- Gives a thin-walled coolant tube a threaded port for a screwed-in valve plug.
- Datum: the tube's outer face. The tube is 304 stainless, 40 mm square with a 3 mm wall, and has a 16 mm hole at each port.
- The plug has a 7/16-20 UNF stud, 9.1 mm long, and an O-ring of 8.92 x 1.83 mm that seals in a cone: 12.45 mm at the mouth, 2.4 mm deep, 12 degrees a side. Its hexagon, 16.5 mm over the corners, stops on the port's face and is tightened to 10 N·m.
- Up to 33.6 l/min flows along the tube past the port.
- Pressure: 6.9 bar working, 20.7 bar without bursting. Water-glycol up to 60 °C.
- Permanent and leak-tight.
- 32,000 a year.

The cone uses 2.4 of the tube's 3 mm wall, so the thread has to come with this piece. I turn it in 304, like the tube, and laser weld it in.

A flange 18 across and 1 high sits on the tube's face. It sets the depth, gives the plug's hexagon a full seat, and keeps the weld at its rim 2.8 mm from the cone's mouth. The body is 15.9, an easy fit in the 16 hole, with a chamfered end to find it.

The whole is 11.5 long, enough for the 9.1 stud and open at the bottom, so chips from tapping fall through. It reaches 7.5 into the tube and takes about a tenth of its section. Tapping waits until after welding, so that shrinkage can't spoil the thread. The chips then land in the tube, which must be flushed out before any plug goes in.

Coolant can creep under the flange as far as the weld. At 20.7 bar the pressure pushes outward with 2.07 x 254 = 526 N, only 9 N per millimetre of weld.

CAD program (CadQuery, mm):

```python
"""Port boss. z = 0 is the port's face, 1 mm outside the tube's outer face; z points out of the tube."""

import cadquery as cq
from math import radians, tan

UNF_7_16 = dict(d=11.11, cone=12.45, cone_depth=2.4, cone_angle=12, depth=11.5)
BOSS_FLANGE, BOSS_PROUD = 18, 1
BOSS_HOLE, BOSS_LENGTH = 16, UNF_7_16["depth"]

BOSS_OUT = [(BOSS_HOLE - 1.1, -BOSS_LENGTH), (BOSS_HOLE - 0.1, 0.5 - BOSS_LENGTH), (BOSS_HOLE - 0.1, -BOSS_PROUD),
            (BOSS_FLANGE, -BOSS_PROUD), (BOSS_FLANGE, 0)]


def section(outside):
    """Half section of a round piece."""
    points = [(d / 2, z) for d, z in outside]
    return cq.Workplane("XZ").polyline([(0, outside[0][1])] + points + [(0, outside[-1][1])]).close()


def port_section(d, cone, cone_depth, cone_angle, depth):
    """What a port takes out of its piece: cone and thread."""
    foot = cone - 2 * cone_depth * tan(radians(cone_angle))
    return section([(d, -depth), (d, -cone_depth - (foot - d) / 2), (foot, -cone_depth), (cone, 0)])


boss = section(BOSS_OUT).revolve(360, (0, 0, 0), (0, 1, 0))
boss = boss.cut(port_section(**UNF_7_16).revolve(360, (0, 0, 0), (0, 1, 0)))

result = boss
```
